Design the tube of a double-acting cylinder that closes a grab bucket. Bore 100 mm, 260 bar on either side, 60 a year.

Measure from the tube's closed end. A cap with a 99.9 mm spigot enters 25 mm and is welded on, oil-tight, through the full wall. The piston is 95 mm long, starts against the spigot and needs 285 mm of travel. Then comes the gland, which enters 50 mm: first a 99.9 mm pilot with an O-ring, then an M105 × 2 thread, then a shoulder against your end face. Oil enters through two blocks welded on one line along the top, centred at 36 and 392 mm. A valve pad, 60 mm long, is welded on between them, centred at 180 mm. Pipes run over the tube, so stay within 68 mm of the axis.

At full pressure with the piston on the cap, the gland is pushed out with 153 kN. In the bucket the cutting edges meet after 256 mm, so the piston stops short of the gland. Run out off the bucket, it pushes on the gland with 204 kN.

Length first: 25 + 95 + 285 + 50 = 455 mm.

A 114.3 mm outside gives a 7.15 mm wall. At the bore, 26 MPa makes 26 × (57.15² + 50²)/(57.15² - 50²) = 196 MPa round the tube, against 355 MPa yield. S355 as cold-drawn seamless tube has that strength and still welds well. The outside stays as drawn.

The mouth is turned for the M105 × 2 thread, 24 mm long, with a 4 mm relief behind it. This is the thinnest ring: 204,000 N, from a piston run out against the gland, on 1,519 mm² is 134 MPa. The oil doesn't reach it, because the O-ring seals further in. A 6 mm cone leads that ring past the thread into the bore.

The closed end is bevelled at 30 degrees down to a 1 mm root face, so the weld reaches the spigot. Two 14 mm ports lie under the blocks. Honing comes after the blocks and the valve pad are welded on, because that heat distorts the bore. The piston seal crosses the port at 392 mm on its way in and bulges into it, so a sharp inner edge could cut it. That edge is rounded to 1 mm, after honing and before the piston goes in.

The model, in build123d:

```python
"""Barrel. Z runs from the closed end, and the top with its ports faces +X.

The stations ending in _AT count from the pin at the cap's end of the cylinder, 75 mm before the closed end.
"""

from math import radians, tan
from build123d import *

LEAD = 1  # chamfer on the outside edge of the mouth
BORE = 100
BARREL_D = 114.3
BARREL_L = 455
ROOT_FACE = 1
WELD_FLANK = 30
ROOT_D = BORE + 2 * ROOT_FACE
FLANK_L = (BARREL_D - ROOT_D) / 2 * tan(radians(WELD_FLANK))
EYE_FLAT = 37.5
CAP_L = 62.5
CAP_SPIGOT = 25
BARREL_AT = EYE_FLAT + CAP_L - CAP_SPIGOT
PORT_D = 14
CAP_PORT_AT = 111
ROD_PORT_AT = 467
PORT_ROUND = 1  # on the inner edge that the piston seal crosses when it is fitted; made after honing
GLAND_THREAD, GLAND_PITCH, MOUTH_THREAD_L, MOUTH_RELIEF_W, MOUTH_RELIEF_D, MOUTH_CONE = 105, 2, 24, 4, 105.5, 6


def groove(d, start, width):
    """The corners (r, z) of a groove's floor."""
    return [(d / 2, start), (d / 2, start + width)]


def half_section(*points):
    """The half section (r, z) of a round piece, ready to revolve about Z."""
    with BuildSketch(Plane.YZ) as face:  # the seam of the round faces then lies clear of the ports
        with BuildLine():
            Polyline(*points, close=True)
        make_face()
    return face.sketch


r, b, relief = BARREL_D / 2, BORE / 2, BARREL_L - MOUTH_THREAD_L - MOUTH_RELIEF_W
with BuildPart() as barrel:
    revolve(half_section((b, 0), (ROOT_D / 2, 0), (r, FLANK_L), (r, BARREL_L - LEAD), (r - LEAD, BARREL_L), (GLAND_THREAD / 2, BARREL_L),
                         (GLAND_THREAD / 2, relief + MOUTH_RELIEF_W), *reversed(groove(MOUTH_RELIEF_D, relief, MOUTH_RELIEF_W)),
                         (GLAND_THREAD / 2 - GLAND_PITCH / 2, relief), (b, relief - MOUTH_CONE)), Axis.Z)
    with BuildSketch(Plane.YZ):
        with Locations((0, CAP_PORT_AT - BARREL_AT), (0, ROD_PORT_AT - BARREL_AT)):
            Circle(PORT_D / 2)
    extrude(amount=BARREL_D, mode=Mode.SUBTRACT)
    rod_port = ROD_PORT_AT - BARREL_AT
    near_port = barrel.edges().filter_by_position(Axis.Z, rod_port - PORT_D, rod_port + PORT_D)
    fillet(near_port.filter_by_position(Axis.X, 0, b + 0.01), PORT_ROUND)

result = barrel.part
```
